- Tells two inductive limit sensors that a vertical carriage has reached the end of its stroke.
- Datum: the slide's centreline and the back of its profile.
- Carriage: its side face stands 22 mm from the centreline and is 21 mm high. It has two M3 threads, 6 mm deep, at depths 52 and 62 mm.
- Sensors: on the profile's side, with their faces 28 mm from the centreline. Bodies cover depths 7 to 17 mm, sensing spots at 12 mm. Range 2.5 mm on steel.
- The spots are 119 mm apart in height. The stroke is 100 mm, and each sensor must trip 1 mm past its end and stay tripped for the 2 mm to the stop.
- No load in service but its own weight, at 50 mm/s. It must also bear a push of 150 N at its far edge within 0.6 of yield. Light dust.
- 200 a year.

The sensors see steel best, so the flag is 3 mm S355, laser cut and blackened.

A flat strip would run into the sensors: the carriage's side lies at 22 mm and their faces at 28 mm. Two bends of 20° step the strip out by 7.5 mm. Its inner face then passes at 29.5 mm, 1.5 mm from the sensors, with 1 mm of their range in hand.

The width along the stroke follows from the spots: 119 - 100 - 2 x 1 = 17 mm. The edge then reaches each spot 1 mm past the stroke, and the spot stays covered for the last 2 mm. That width also fits the carriage's 21 mm face.

The outer part is flat from depth 6 to about 19 mm, so it covers the sensor's whole width before the slope begins. Two M3 screws, 10 mm apart, keep the flag from turning. The corners are rounded to 3 mm.

A push of 150 N toward the profile at the outer edge bends the flag most where it leaves the carriage's side, 36.3 mm away: 150 x 36.3 = 5450 N mm. On a section of 17 x 3.04² / 6 = 26.2 mm³ that is 208 MPa, just within 0.6 x 355 = 213 MPa, so the sheet can't be thinner.

The part in CadQuery (millimetres):

```python
"""Z flag. x is the depth from the back of the profile, y runs along the stroke from the flag's middle, and z points outward from the carriage's side face, 22 from the slide's centreline."""

import math
import cadquery as cq

CLEAR = {3: 3.4, 4: 4.5, 5: 5.5, 8: 9}
FLAG_T, BEND_R = 3.04, 6  # structural steel S355
SHEET_R = 3
Z_FLAG_W, Z_FLAG_SCREWS, Z_FLAG_KNEE, Z_FLAG_CRANK, Z_FLAG_ANGLE = 17, (52, 62), 41, 7.5, 20
Z_FLAG_FOOT = Z_FLAG_KNEE - Z_FLAG_CRANK / math.tan(math.radians(Z_FLAG_ANGLE))
MITRE = FLAG_T / 2 * math.tan(math.radians(Z_FLAG_ANGLE / 2))

# the sheet's two sides at the bends, as (x, z)
KNEE_LOW, KNEE_HIGH = (Z_FLAG_KNEE - MITRE, 0), (Z_FLAG_KNEE + MITRE, FLAG_T)
FOOT_LOW, FOOT_HIGH = (Z_FLAG_FOOT - MITRE, Z_FLAG_CRANK), (Z_FLAG_FOOT + MITRE, Z_FLAG_CRANK + FLAG_T)


def bend_edge(point):
    """The edge across the sheet at (x, z)."""
    x, z = point
    return cq.selectors.NearestToPointSelector((x, 0, z))


part = (
    cq.Workplane("XZ")
    .polyline([
        (68, 0), KNEE_LOW, FOOT_LOW, (6, Z_FLAG_CRANK),
        (6, Z_FLAG_CRANK + FLAG_T), FOOT_HIGH, KNEE_HIGH, (68, FLAG_T),
    ])
    .close()
    .extrude(Z_FLAG_W / 2, both=True)
)

# inside and outside of the bends
part = part.edges(bend_edge(KNEE_HIGH) + bend_edge(FOOT_LOW)).fillet(BEND_R)
part = part.edges(bend_edge(KNEE_LOW) + bend_edge(FOOT_HIGH)).fillet(BEND_R + FLAG_T)

# the blank's corners
part = part.edges("|Z").fillet(SHEET_R)

screw_holes = (
    cq.Workplane("XY")
    .pushPoints([(x, 0) for x in Z_FLAG_SCREWS])
    .circle(CLEAR[3] / 2)
    .extrude(FLAG_T)
)

result = part.cut(screw_holes)
```
